- Job: crosses a robot's sealed hull and swings a spray bar outside it through 60 degrees, by an arm at each end.
- Datum: the hull's middle plane; y along the shaft, in mm.
- Gearmotor inside: hollow shaft, bore 12, from y 30 to 68, with a 4 mm cross pin at y 34, square to the pins of both arms.
- Glands in both walls: bore 12, from ±86 to ±102. They carry the shaft and must seal on it; 9.5 x 1.5 O-rings are in stock.
- Arms: bore 12, from ±102.5 to ±110.5, each with a 4 mm cross pin in its middle.
- End bushes: bore 12.6, from ±111 to ±116, against fixed plates at ±116.
- Torque: 8 N m peak, which one arm may take alone.
- Water jets and grit outside. 150 a year.

Both arms must move together, so one shaft runs right through. It is 304 bright bar, ground centreless to 11.95 mm, which turns freely in the 12 mm bores.

The O-ring grooves are in the shaft, at y ±95, well inside the glands. They are 2 mm wide and 9.6 mm across at the bottom, which squeezes the 1.5 mm cord to 1.2 mm. This is the weakest plain section: 8 N m gives 16 x 8000 / (π x 9.6³) = 46 MPa in shear.

At 229 mm long, the shaft stops 1.5 mm short of each fixed plate, so it can't rub there. Three 4 mm cross holes take the pins, at y ±106.5 and 34. At the motor, 8 N m over 12 mm puts 667 N on each shear plane of the pin. Chamfers of 0.8 mm lead the ends through the glands.

The part in CadQuery (millimetres):

```python
"""Lift shaft. Here z runs along it from the hull's middle plane, and stands for the brief's y; x and y lie across it."""

import cadquery as cq

SIDES = (-1, 1)  # right, left
PLATE_Y = 116
HULL_Y = 98
ARM_Y = 102.5
ARM_T = 8
LIFT_MOTOR_Y = 38

LIFT_SHAFT_D, LIFT_PIN_Y, LIFT_RING_Y = 11.95, LIFT_MOTOR_Y - 4, HULL_Y - 3
LIFT_END_GAP = 1.5

end = PLATE_Y - LIFT_END_GAP
grooves = (
    cq.Workplane("XY")
    .pushPoints([(0, 0)])
    .circle(LIFT_SHAFT_D)
    .circle(9.6 / 2)
    .extrude(2)
)
arm_holes = (
    cq.Workplane("YZ")
    .workplane(offset=-7)
    .pushPoints([(0, s * (ARM_Y + ARM_T / 2)) for s in SIDES])
    .circle(4 / 2)
    .extrude(14)
)
pin_hole = (
    cq.Workplane("XZ")
    .workplane(offset=-7)
    .center(0, LIFT_PIN_Y)
    .circle(4 / 2)
    .extrude(14)
)

p = (
    cq.Workplane("XY")
    .workplane(offset=-end)
    .circle(LIFT_SHAFT_D / 2)
    .extrude(2 * end)
    .faces("<Z or >Z")
    .edges()
    .chamfer(0.8)
)
for s in SIDES:
    p = p.cut(grooves.translate((0, 0, s * LIFT_RING_Y - 1)))
p = p.cut(arm_holes).cut(pin_hole)

result = p
```
